Design a hinge leaf for the side seams of a folding table top. Two of them, identical and turned to face each other, make one hinge under a pair of 10 mm wooden panels that butt together. From the seam at the underside, the pivot lies 15 mm down and is a 5 mm rivet shoulder, with a 1 mm washer between the leaves on the hinge's middle plane.

A knock on the loaded table pulls the leaves apart with up to 620 N at the pivot. The panels fold through 180° until their undersides are 30 mm apart. A leg socket on the panel starts 63 mm from the seam. The table lives outdoors, and we need 160,000 leaves a year.

At this quantity a progressive die suits the part: 2 mm S355MC strip, pierced, folded at a 2 mm inside radius and nickel-plated.

The whole upright stands 1.5 mm off the hinge's middle plane, so two leaves lap with the washer between them and need no joggle. The eye has a 6.5 mm radius round a 5.2 mm hole and reaches 21.5 mm down, inside the 30 mm gap. From there a 40° slope runs into a rib 8 mm deep, which stiffens the flange to its end.

The pull also tries to lift the far end. The leaf is 54 mm long with screws at 12, 30 and 48 mm, so the last one sees about 620 × 15 / 47 = 198 N; a shorter leaf would load it more. Stress beside the eye, estimated at up to 330 MPa against 355 MPa yield, is the point to test.

The model, in CadQuery:

```python
"""Outer leaf."""

from math import radians, sqrt, tan
import cadquery as cq

SCREW_D = 3.9
LEAF_HOLE = 4.1
OUTER_DROP = 15
OUTER_EYE_R = 6.5
SLOPE = 40
SHEET = 2
RIVET_D = 5
RIVET_HOLE = 5.2
WASHER_T = 1
LEAF_START, LEAF_RIB, SCREW_LINE, SHEET_R = 1, 8, 9, 3
OUTER_LEAF_L, OUTER_LEAF_W, OUTER_SCREWS = 54, 16, (12, 30, 48)
OUTER_NECK = 6
NECK_R = 1
HEEL_DROP = 3.5
HEEL_R = 6
EYE_X, EYE_Y, HOLE_SET = (RIVET_HOLE - RIVET_D) / 2, (SHEET + WASHER_T) / 2, (SCREW_D - LEAF_HOLE) / 2
BEND_END = -2 * SHEET
OUTER_TIP = OUTER_DROP + OUTER_EYE_R / tan(radians(90 - SLOPE) / 2)
OUTER_UPRIGHT = [
    (LEAF_START, BEND_END, 0), (LEAF_START, -OUTER_NECK, NECK_R), (-OUTER_EYE_R, -OUTER_NECK - HEEL_DROP, HEEL_R),
    (-OUTER_EYE_R, -OUTER_TIP, OUTER_EYE_R), ((OUTER_TIP - LEAF_RIB) / tan(radians(SLOPE)) - OUTER_EYE_R, -LEAF_RIB, SHEET_R),
    (OUTER_LEAF_L, -LEAF_RIB, SHEET_R), (OUTER_LEAF_L, BEND_END, 0)]
OUTER_HOLES = [(x + HOLE_SET, EYE_Y + SCREW_LINE) for x in OUTER_SCREWS]


def rounded_plate(corners, y, thickness):
    """An upright plate from a polygon of (x, z, corner radius), its middle at y."""
    plate = (
        cq.Workplane("XZ", origin=(0, y, 0))
        .polyline([(x, z) for x, z, _ in corners])
        .close()
        .extrude(thickness / 2, both=True)
    )
    for x, z, radius in corners:
        if radius:
            plate = plate.edges(cq.selectors.NearestToPointSelector((x, y, z))).fillet(radius)
    return plate


def leaf_flange(length, width, y, holes):
    """The screwed flange and its bend, for an upright whose middle lies at y."""
    flat = y + 1.5 * SHEET
    inner_r, outer_r = SHEET, 2 * SHEET
    return (
        cq.Workplane("YZ", origin=(LEAF_START, 0, 0))
        .moveTo(y + width, 0)
        .lineTo(flat, 0)
        .threePointArc(
            (flat - outer_r * sqrt(0.5), BEND_END + outer_r * sqrt(0.5)),
            (flat - outer_r, BEND_END),
        )
        .lineTo(flat - inner_r, BEND_END)
        .threePointArc(
            (flat - inner_r * sqrt(0.5), BEND_END + inner_r * sqrt(0.5)),
            (flat, -SHEET),
        )
        .lineTo(y + width, -SHEET)
        .close()
        .extrude(length - LEAF_START)
        .edges("|Z").edges(">Y").fillet(SHEET_R)
        .faces(">Z").workplane(origin=(0, 0, 0))
        .pushPoints(holes)
        .hole(LEAF_HOLE)
    )


rivet_hole = (
    cq.Workplane("XZ", origin=(0, EYE_Y, 0))
    .center(EYE_X, -OUTER_DROP)
    .circle(RIVET_HOLE / 2)
    .extrude(SHEET, both=True)
)

result = (
    rounded_plate(OUTER_UPRIGHT, EYE_Y, SHEET)
    .cut(rivet_hole)
    .union(leaf_flange(OUTER_LEAF_L, OUTER_LEAF_W, EYE_Y, OUTER_HOLES))
)
```
